Two oil-flooded screw rotors draw in and compress air inside this housing, the male at 4,220 rpm.

Datum: male axis at the delivery joint; x toward the drive end, y back, z up. Female axis: y = -63.

- Rotors: 84.88 and 72.88 mm over the tips, 125 mm long, to run 0.06 mm clear.
- Drive-end roller bearings: 52 x 15 and 47 x 14 mm, from x = 135.
- Seal cover at x = 154: six M6.
- Delivery flange at x = 0: eight M8 and two 6 mm dowels, on radii of 66 and 60 mm about the axes.
- Intake valve: face at z = 68, centre (106, -31.5), M8 on a 70 mm square.
- Subframe at z = -80: M10 at x = 13 and 141, y = 90 and -147.
- Oil in: G1/2 at (66, 75, 0), where the flutes have just closed. Scavenged oil: G1/8 at (66, -132, 0).
- Oil ways to the flange and the seal cover: at y = 49 (feed) and -106 (drain), z = 0, on both end faces.
- Lifting eye: M8 at (13, -31.5, 70).

It sees 14 bar at worst and 100 °C. We need 400 a year.

A clearance of 0.06 mm decides how this part is made. It is sand-cast in grey iron round one core, stress relieved so that it keeps its shape, and then bored.

- **Bores 85 and 73 mm.** They are cut in one set-up with the drive-end bearing seats and the dowel holes, because those seats and the flange's bearings place the rotors in them.
- **Barrel wall 9.5 mm.** As a plain cylinder at 14 bar it would bear 1.4 x 42.5 / 9.5 = 6 MPa, but the two bores open into each other, so the pressure also bends the wall. Reckoned as a closed frame, without help from the flange and the end wall, a slice 1 mm long bears about 1,200 N mm where the wall over the male bore is 10 mm thick: 6 x 1,200 / 10² = 72 MPa, and 6 MPa of pull. Grey iron of grade 250 bears that three times over, so that is the grade to order. The same slice would draw in by about 0.16 mm across the two bores, and the rotors have only 0.06 mm on each side, so the barrel relies on the flange and the end wall to hold its shape. How far it still moves is open: close up the first housing without its rotors, gauge it across the ridges at 14 bar, and put ribs round the barrel if the rotors could touch. The thickness also serves stiffness and casting.
- **Cast inlet.** The core forms the way down from the intake and the port in the end wall, shapes that would be slow to mill. The bores have 3 mm of stock.
- **Oil galleries.** Two 5 mm holes run lengthwise in ridges outside the bores. One feeds the bearings through 1 mm jets, the other drains them, so no outside pipes are needed for that.
- **Feet.** The delivery-end foot is one wall with the joint flange, which stiffens both.

The model, in build123d:

```python
"""Rotor housing."""

from collections import namedtuple
from math import acos, cos, degrees, radians, sin, tan
from build123d import *

X, Y, Z, ORIGIN = Vector(1, 0, 0), Vector(0, 1, 0), Vector(0, 0, 1), Vector(0, 0, 0)
SIDES = (1, -1)
G18 = (9.73, 0.907)
G14 = (13.16, 1.337)
G38 = (16.66, 1.337)
G12 = (20.96, 1.814)
G34 = (26.44, 1.814)
M4 = (4, 0.7)
M6 = (6, 1)
M8 = (8, 1.25)
M10 = (10, 1.5)
M24F = (24, 1.5)
M36F = (36, 1.5)
UNF34 = (19.05, 1.588)
CLEAR = {4: 4.5, 6: 6.6, 8: 9, 10: 11, 12: 14}
CORE = {M4: 3.3, M6: 5, M8: 6.8, M10: 8.5, M24F: 22.5, M36F: 34.5, UNF34: 17.5, G18: 8.8, G14: 11.8, G38: 15.25, G12: 19.25, G34: 24.75}  # tapping drills
PORT_L = {G18: 9, G14: 13, G38: 13, G12: 15, G34: 17}  # ISO 1179
LEAD_IN = 0.8  # chamfer of the bearing seats
DRAFT, STOCK, CAST_R = tan(radians(1.2)), 3, 3  # sand castings: slope from the parting, machining allowance, fillets
POSTS = [(s, e) for e in SIDES for s in SIDES]  # signs of x and y for the four corners of a square
AIR_END_H = 80
CENTRES = 63
MALE_LOBES = 4
FEMALE_LOBES = 5
ROTOR_L = 125
MALE_PITCH_R = CENTRES * MALE_LOBES / (MALE_LOBES + FEMALE_LOBES)
FEMALE_PITCH_R = CENTRES - MALE_PITCH_R
ADDENDUM = 14.5
DEDENDUM = 1.5
INLET_GAP = 0.3
FEMALE = Vector(0, -CENTRES, 0)
MALE_BEARING, FEMALE_BEARING = (25, 52, 15), (20, 47, 14)  # NU205 and 7205; NU204 and 7204
ROTOR_LINES = [(ORIGIN, 2 * (MALE_PITCH_R + ADDENDUM), MALE_BEARING), (FEMALE, 2 * (FEMALE_PITCH_R + DEDENDUM), FEMALE_BEARING)]
NECK = 7
RACE = 8
INLET_SEAT = 135
HOUSING_L = 154
BODY_R = 52
FLANGE_R = 76
COVER_R = 56
GALLERY_R = 49
TWIN_STEP = (ROTOR_LINES[0][1] - ROTOR_LINES[1][1]) / 2  # each radius is this much less about the female axis
GALLERIES = [(GALLERY_R, 0), (TWIN_STEP - GALLERY_R - CENTRES, 0)]
GALLERY_D = 5
AIR_END_FOOT_T, AIR_END_FOOT_W, AIR_END_FOOT_YS, AIR_END_TOE, RIDGE_R = 14, 28, (90, -147), 15, 9  # the ridges carry the galleries
AIR_END_FOOT_XS = (AIR_END_FOOT_W / 2 - 1, HOUSING_L - AIR_END_FOOT_W / 2 + 1)
AIR_END_FEET = [(x, y) for x in AIR_END_FOOT_XS for y in AIR_END_FOOT_YS]
INLET_PAD, INLET_PAD_W, INLET_SCREWS = Vector(106, -CENTRES / 2, 68), 90, [(35 * s, 35 * e) for s, e in POSTS]
OIL_X = 66  # here each flute has just been cut off from the inlet
INJECTION = Vector(OIL_X, 75, 0)
SCAVENGE_IN = Vector(OIL_X, -132, 0)
LIFTING_EYE = Vector(AIR_END_FOOT_XS[0], -CENTRES / 2, 70)


def around(r, male_angles, female_angles):
    """Places (y, z) on the air end's outline of this radius."""
    return [(y + (r - step) * cos(radians(a)), (r - step) * sin(radians(a))) for y, step, angles in ((0, 0, male_angles), (-CENTRES, TWIN_STEP, female_angles)) for a in angles]


FLANGE_SCREWS, DOWELS = around(66, (-90, -30, 30, 90), (90, 135, 182, 280)), around(66, (-60,), (158,))
COVER_SCREWS = around(47, (-115, -38, 38, 115), (148, 212))
SPIGOT_D = 50


def seat(at, way=Z, across=None):
    """The place whose z axis points along way, and whose x axis along across."""
    way = Vector(way)
    return Location(Plane(origin=at, z_dir=way, x_dir=across or (Y if abs(way.X) > 0.5 else X - way * way.X)))


def pad(w, h, r, z0, z1, at=((0, 0),), mode=Mode.ADD, plane=Plane.XY, taper=0):
    """Rounded rectangles, extruded from z0 to z1."""
    with BuildSketch(plane.offset(z0)) as outline:
        with Locations(*at):
            RectangleRounded(w, h, r)
    extrude(outline.sketch, z1 - z0, taper=taper, mode=mode)


def turned(profile, at=ORIGIN, way=Z, mode=Mode.ADD, rounded=()):
    """A profile of (radius, height), revolved about an axis; the corners with the numbers in rounded get a casting's radius."""
    with BuildSketch(Plane(seat(at, way) * Plane.XZ.location)) as half:
        Polygon(*profile, align=None)
        for k in rounded:
            fillet(half.vertices().sort_by_distance(profile[k])[0], CAST_R)
    revolve(half.sketch, Axis(at, way), mode=mode)


def stepped(start, *steps, bore=0):
    """The profile of a stepped round: each step is (diameter, height at which it ends)."""
    profile = [(bore / 2, start)]
    for d, end in steps:
        profile += [(d / 2, start), (d / 2, end)]
        start = end
    return profile + [(bore / 2, start)]


def lead_in(size, *circles, way=Z):
    """Chamfers the round edges at these (diameter, height along way)."""
    chamfer([edge for edge in edges().filter_by(GeomType.CIRCLE)
             if any(abs(2 * edge.radius - d) + abs(edge.arc_center.dot(way) - height) < 0.001 for d, height in circles)], size)


Holes = namedtuple("Holes", "places way steps pointed")


def holes(at, way, *steps, pointed=False):
    """Like holes at a point or a list of points; each step is (diameter or thread, depth from the mouth)."""
    return Holes([Vector(p) for p in (at if isinstance(at, list) else [at])], way, steps, pointed)


def tapped(at, way, thread, depth, *steps, pointed=True):
    """Holes that begin with a thread, under which the tapping drill runs on."""
    return holes(at, way, (thread, depth), (CORE[thread], depth + round(1.5 * thread[1] + 1.2)), *steps, pointed=pointed)


def port(at, way, thread, *steps):
    return tapped(at, way, thread, PORT_L[thread], *steps)


def drilled(table):
    """Cuts the holes of a table."""
    for places, way, steps, pointed in table.values():
        profile = stepped(0, *((size[0] if isinstance(size, tuple) else size, depth) for size, depth in steps))
        r, depth = profile[-2]
        with Locations(*[seat(p, way) for p in places]):
            add(round_part([*profile[:-1], (0, depth + 0.6 * r * pointed)]), mode=Mode.SUBTRACT)


def faced(at, way):
    """Machines off all that lies beyond a plane."""
    split(bisect_by=Plane(seat(at, way)), keep=Keep.BOTTOM)


def cast_bar(xs, ys, zs, r=0, turn=0, mode=Mode.ADD):
    """A box whose sides have draft both ways from the parting, y = 0; r rounds its upright corners, turn swings it about z."""
    with BuildPart() as bar:
        for plane, (low, high), how in ((Plane.XY, xs, Mode.ADD), (Plane.ZY, zs, Mode.INTERSECT)):
            with BuildSketch(plane) as outline:
                Polygon(*[(side - s * DRAFT * abs(y), y) for side, s in ((high, 1), (low, -1)) for y in (ys[0], 0, ys[1])[::s]], align=None)
                if r and how == Mode.ADD:
                    fillet([corner for corner in outline.vertices() if abs(corner.Y) > 1], r)
            extrude(amount=max(map(abs, xs + zs)) + 1, both=True, mode=how)
    add(bar.part, rotation=(0, 0, turn), mode=mode)


def cast_boss(d, at, way, length):
    """A round boss with draft and stock on its face, from that face back into the casting."""
    turned([(0, -STOCK), (d / 2, -STOCK), (d / 2 + 2 * DRAFT * length, length), (0, length)], at, way)


def blend(r=CAST_R):
    """Fillets the seam that the last feature has made."""
    fillet(edges(Select.NEW), r)


def tangent_outline(circles, plane=Plane.XY):
    """Circles along the x axis, as (place, radius) from right to left, and their common tangents."""
    leans = [degrees(acos((r1 - r0) / (x0 - x1))) for (x0, r0), (x1, r1) in zip(circles, circles[1:])]
    angles = [-leans[0], *leans, *(360 - lean for lean in leans[::-1])]
    with BuildSketch(plane) as outline:
        with BuildLine():
            arcs = [CenterArc((x, 0), r, start, end - start) for (x, r), start, end in zip(circles + circles[-2:0:-1], angles, angles[1:])]
            for before, after in zip(arcs, arcs[1:] + arcs):
                Line(before @ 1, after @ 0)
        make_face()
    return outline.sketch


def air_end_outline(r, plane=Plane.XY):
    return tangent_outline([(0, r), (FEMALE.Y, r - TWIN_STEP)], plane)


def on_face(x, places):
    return [Vector(x, y, z) for y, z in places]


JETS = [(Vector(0, *GALLERIES[0]), X), (Vector(HOUSING_L, *GALLERIES[0]), -X), (SCAVENGE_IN + Y * 12, Y)]
HOUSING_PADS = [(INLET_PAD, Z, INLET_PAD_W + 10), (INJECTION, Y, 42), (SCAVENGE_IN, -Y, 42)]  # middle, way and width of each facing
HOUSING_FACES = [(ORIGIN, -X), (X * HOUSING_L, X), (-Z * AIR_END_H, -Z)]
HOUSING_HOLES = {
    "flange screws": tapped(on_face(0, FLANGE_SCREWS), X, M8, 16),
    "dowels": holes(on_face(0, DOWELS), X, (6, 10), (5.8, 12), pointed=True),
    "cover screws": tapped(on_face(HOUSING_L, COVER_SCREWS), -X, M6, 14.5),
    "intake screws": tapped([INLET_PAD + p for p in INLET_SCREWS], -Z, M8, 15),
    "lifting eye": holes(LIFTING_EYE + Z * 5, -Z, (25, 5), (M8, 20), (CORE[M8], 23), pointed=True),
    "feet": holes([(x, y, AIR_END_FOOT_T - AIR_END_H + 6) for x, y in AIR_END_FEET], -Z, (22, 6), (CLEAR[10] + 1, AIR_END_FOOT_T + 6), pointed=True),
    "injection port": port(INJECTION, -Y, G12, (10, 27), (4, 35)),
    "scavenge port": port(SCAVENGE_IN, Y, G18, (M6, 21), (CORE[M6], 35)),
    **{f"oil feed {k}": holes(at, way, (M6, 9), (GALLERY_D, abs(at.X - OIL_X))) for k, (at, way) in enumerate(JETS[:2], 1)},
    **{f"oil return {k}": holes((at.X, *GALLERIES[1]), way, (GALLERY_D, abs(at.X - OIL_X))) for k, (at, way) in enumerate(JETS[:2], 1)},
}


def barrel_outline(r, x):
    """The air end's outline, drawn out to a ridge over each oil gallery."""
    feed, drain = ((y, RIDGE_R) for y, _ in GALLERIES)
    return tangent_outline([feed, (0, r), (FEMALE.Y, r - TWIN_STEP), drain], Plane.YZ.offset(x)).face()


def housing_foot(xs, leg_ys, flange_r=0):
    """A sole and its leg, between two stations; the foot at the discharge end is one wall with the flange."""
    toes, sole, instep = (AIR_END_FOOT_YS[1] - AIR_END_TOE, AIR_END_FOOT_YS[0] + AIR_END_TOE), -AIR_END_H - 2 * STOCK, AIR_END_FOOT_T - AIR_END_H + 5
    with BuildPart() as foot:
        with BuildSketch(Plane.YZ.offset(xs[0] - 0.5)) as section:
            Polygon(*[(y, z - s * DRAFT * abs(y)) for z, s in ((sole, -1), (instep, 1)) for y in (toes[1], 0, toes[0])[::s]], align=None)
            Polygon(*[(y, z) for z, s in ((-AIR_END_H, 1), (0, -1)) for y in leg_ys[::s]], align=None)
            if flange_r:
                add(air_end_outline(flange_r))
            fillet([corner for corner in section.vertices() if round(corner.X, 3) in (*leg_ys, *toes) and -AIR_END_H < corner.Y < -1], 2 * CAST_R)
        extrude(amount=xs[1] - xs[0] + 1)
        if flange_r:
            fillet(foot.edges().group_by(Axis.X)[-1], 2 * CAST_R - 1)
        cast_bar(xs, (toes[0] - 1, toes[1] + 1), (-2 * FLANGE_R, 2 * FLANGE_R), mode=Mode.INTERSECT)
    return foot.part


def housing_casting():
    """The outside as cast; the mould parts through the male axis, at y = 0."""
    collar, end = HOUSING_L - AIR_END_FOOT_W - 2 * CAST_R, HOUSING_L + 5 * STOCK
    with BuildPart() as casting:
        loft([barrel_outline(r, x) for r, x in ((BODY_R, 0), (BODY_R, collar - 12), (COVER_R, collar), (COVER_R, end))], ruled=True)
        cast_bar((INLET_PAD.X - INLET_PAD_W / 2 - 1, INLET_PAD.X + INLET_PAD_W / 2 + 1), (INLET_PAD.Y - INLET_PAD_W / 2, INLET_PAD.Y + INLET_PAD_W / 2), (30, INLET_PAD.Z + STOCK + 1), 10)
        blend()
        for d, at, way in ((33, INJECTION, -Y), (22, SCAVENGE_IN, Y)):
            cast_boss(d, at, way, 32)
            blend()
        add(housing_foot((-3 * STOCK, AIR_END_FOOT_W), (-CENTRES - 62, 68), FLANGE_R))
        blend()
        add(housing_foot((HOUSING_L - AIR_END_FOOT_W, HOUSING_L + 3 * STOCK), (-CENTRES - 34, 40)))
        blend()
        cast_bar((-2 * STOCK, HOUSING_L + 2 * STOCK), (-170, 110), (-100, 100), mode=Mode.INTERSECT)
    return casting.part


def housing_room():
    """What the core leaves open: the bores with their stock, the inlet, and the axial inlet port in the end wall."""
    bore_end, port_end = ROTOR_L - STOCK, ROTOR_L + 6.5
    with BuildPart() as room:
        with BuildSketch(Plane.YZ.offset(INLET_PAD.X)) as inlet_port:
            for at, d, _ in ROTOR_LINES:
                with Locations((at.Y, 0)):
                    Circle(d / 2 - STOCK + 1)
            for at, _, bearing in ROTOR_LINES:
                with Locations((at.Y, 0)):
                    Circle(bearing[1] / 2 + 1, mode=Mode.SUBTRACT)
            Polygon((0, 0), (-CENTRES, 0), (-CENTRES - 16, -45), (12, -45), align=None, mode=Mode.SUBTRACT)
            fillet([corner for corner in inlet_port.vertices() if corner.Y < -1 or abs(corner.Y) < 1 and -CENTRES < corner.X < 0], CAST_R)
        extrude(amount=port_end - INLET_PAD.X, dir=X)
        fillet(room.edges().group_by(Axis.X)[-1], CAST_R - 0.5)
        for at, d, (bore, outside, _) in ROTOR_LINES:
            turned(stepped(-3 * STOCK, (d - 2 * STOCK, bore_end), (bore + 2, INLET_SEAT + STOCK), (outside - 2 * STOCK, HOUSING_L + 3 * STOCK)), at, X, rounded=(2, 5))
        turned(stepped(-3 * STOCK, (SPIGOT_D, INLET_PAD.Z - 15)), INLET_PAD, -Z, rounded=[2])
    return room.part


def round_part(profile, rounded=()):
    with BuildPart() as part:
        turned(profile, rounded=rounded)
    return part.part


with BuildPart() as housing:
    add(housing_casting())
    add(housing_room(), mode=Mode.SUBTRACT)
    for at, way in HOUSING_FACES:
        faced(at, way)
    for at, way, width in HOUSING_PADS:
        pad(width, width, 8, 0, 3 * STOCK, mode=Mode.SUBTRACT, plane=Plane(seat(at, way)))
    for at, d, (bore, outside, _) in ROTOR_LINES:
        turned(stepped(0, (d, ROTOR_L + INLET_GAP), (bore + NECK + 1, INLET_SEAT - 1), (outside - RACE, INLET_SEAT), (outside, HOUSING_L)), at, X, Mode.SUBTRACT)
        lead_in(LEAD_IN, (outside, HOUSING_L), way=X)
    drilled(HOUSING_HOLES)

result = housing.part
```
